Two side plates at each wheel of a four-wheeled pod, eight in all, carry a steering gearcase out over the tyre from an upright carriage. Both are 136 mm wide, and a plate goes on each side. Measured inboard from the steering axis and up from the ground, the carriage has M8 threads at 208 mm, at heights 290, 345 and 378, and 6 mm dowels at heights 270 and 311. The gearcase has M8 threads at 50/419, 50/444 and, outboard of the axis, 28/432; its dowels are at 33/432 and, outboard, 12/432. The tyre, 370 mm across and 110 wide, turns 60 degrees each way underneath. It brings 1,000 N upward and up to 800 N sideways at the ground. The steering axis has to stand true, in splashes of water.

A flat gusset is enough, so it is laser-cut from 8 mm 6061, tumbled and anodised. The lower edge slants from the carriage up to the gearcase and so stays clear of the tyre at full steering.

The arm bends most where it leaves the slant, 100 mm inboard of the axis and 47 mm deep. Weight and side force give 1,000 x 0.10 + 800 x 0.43 = 444 N m there, about 60% of it on the plate nearer the axis: 266,000 / 2,945 mm³ = 90 MPa, well below the alloy's 270. Nearer the carriage the plate is deeper, and a three-cornered window saves weight between its two edges. It leaves a strip 21 mm wide along the lower edge and one of 21.5 mm along the upper, and these bend as well as pull and push. Reckoned as a frame with stiff corners, the upper strip on the plate nearer the axis takes the most, about 73 N m and 4,300 N: 73,000 / 616 mm³ + 4,300 / 172 mm² = 144 MPa. That is more than in the arm, but still little over half of 270.

The screws pass 9 mm holes and only clamp. Four dowels set the position; their holes are reamed in line with those in carriage and gearcase, with the gearcase screwed on square, as a laser-cut hole is not accurate enough to keep the steering axis upright. The plate's holes are then opened to 6.03 mm, so that the dowels stay pressed in carriage and gearcase and slip into the plate.

The model, in build123d:

```python
"""Cheek."""

from collections import namedtuple
from build123d import *

CHEEK_T = 8
BASE_FACE = -246
BLOCK_H = 30
CARRIAGE_BACK, CARRIAGE_T, CARRIAGE_TOP = BASE_FACE + BLOCK_H, 16, 388
CARRIAGE_FACE = CARRIAGE_BACK + CARRIAGE_T
CASE_LOW = 404
CASE_TOP = 454
CASE_OUT = 44
CHEEK_HEAD, HEAD_DOWELS = [(-50, 419), (-50, 444), (28, 432)], [(-33, 432), (12, 432)]
CHEEK_FOOT, FOOT_DOWELS = ([(CARRIAGE_BACK + CARRIAGE_T / 2, z) for z in zs] for zs in ((290, 345, 378), (270, 311)))


def cut_edges(sheet, t):
    """Where the two sides of a sheet of thickness t meet its rim and its openings."""
    sides = [face for face in sheet.faces() if 2 * face.area > t * sum(edge.length for edge in face.edges())]
    edges = [edge for face in sides for edge in face.edges()]
    return [edge for edge in edges if edges.count(edge) == 1]


Holes = namedtuple("Holes", "name kind d points way depth through", defaults=[True])
PITCH = {3: 0.5, 4: 0.7, 5: 0.8, 6: 1, 8: 1.25, 10: 1.5}
TAP_DRILL = {3: 2.5, 4: 3.3, 5: 4.2, 6: 5, 8: 6.8, 10: 8.5}
CLEAR = {3: 3.4, 4: 4.5, 5: 5.5, 6: 6.6, 8: 9, 10: 11}
COUNTERBORE = {5: (10, 5.5), 6: (11, 7), 8: (15, 9)}
DOWN = (0, 0, -1)
UP = (0, 0, 1)


def pilot_depth(holes):
    return holes.depth + 2 * PITCH[holes.d]


def drill_out(sets):
    """Cuts sets of holes from the part in hand."""
    for h in sets:
        with Locations([Plane(origin=p, z_dir=-Vector(h.way)).location for p in h.points]):
            if h.kind == "counterbore":
                CounterBoreHole(CLEAR[h.d] / 2, COUNTERBORE[h.d][0] / 2, COUNTERBORE[h.d][1], h.depth)
            elif h.kind == "countersink":
                CounterSinkHole(CLEAR[h.d] / 2, 1.12 * h.d, h.depth, counter_sink_angle=90)
            else:
                Hole(h.d / 2, h.depth)
            if h.kind == "tap" and not h.through:
                Hole(TAP_DRILL[h.d] / 2, pilot_depth(h))


def at_z(points, z):
    return [(x, y, z) for x, y in points]


def rounded_outline(points, r):
    with BuildSketch() as sketch:
        Polygon(*points, align=None)
        fillet(sketch.vertices(), r)
    face = sketch.sketch.face()
    return face if face.normal_at().Z > 0 else -face


def pierced(outline, holes):
    """An outline less round holes (x, y, d)."""
    return (outline - [Pos(x, y) * Face(Wire.make_circle(d / 2)) for x, y, d in holes]).face()


CHEEK_HOLES = [Holes("dowels", "ream", 6.03, at_z(HEAD_DOWELS + FOOT_DOWELS, CHEEK_T), DOWN, CHEEK_T)]


def cheek_outline():
    """x is outboard from the steering axis, y up from the ground: a gusset from the carriage to the gearcase, clear of the turning tyre."""
    low = FOOT_DOWELS[0][1] - 10
    outline = rounded_outline([(CASE_OUT - 4, CASE_LOW + 3), (CASE_OUT - 4, CASE_TOP), (-100, CASE_TOP), (CARRIAGE_BACK - 5, CARRIAGE_TOP + 3),
                               (CARRIAGE_BACK - 5, low), (CARRIAGE_FACE + 4, low), (-100, CASE_LOW + 3)], 6)
    window = rounded_outline([(-192, 305), (-116, 421), (-192, 382)], 6)
    return pierced(outline - window, [(y, z, CLEAR[8]) for y, z in CHEEK_HEAD + CHEEK_FOOT])


outline = cheek_outline()
t = CHEEK_T
holes = CHEEK_HOLES
edge_break = 0

with BuildPart() as piece:
    extrude(outline, amount=t, dir=UP)
    if edge_break:
        chamfer(cut_edges(piece, t), edge_break)
    if holes:
        drill_out(holes)

result = piece.part
```
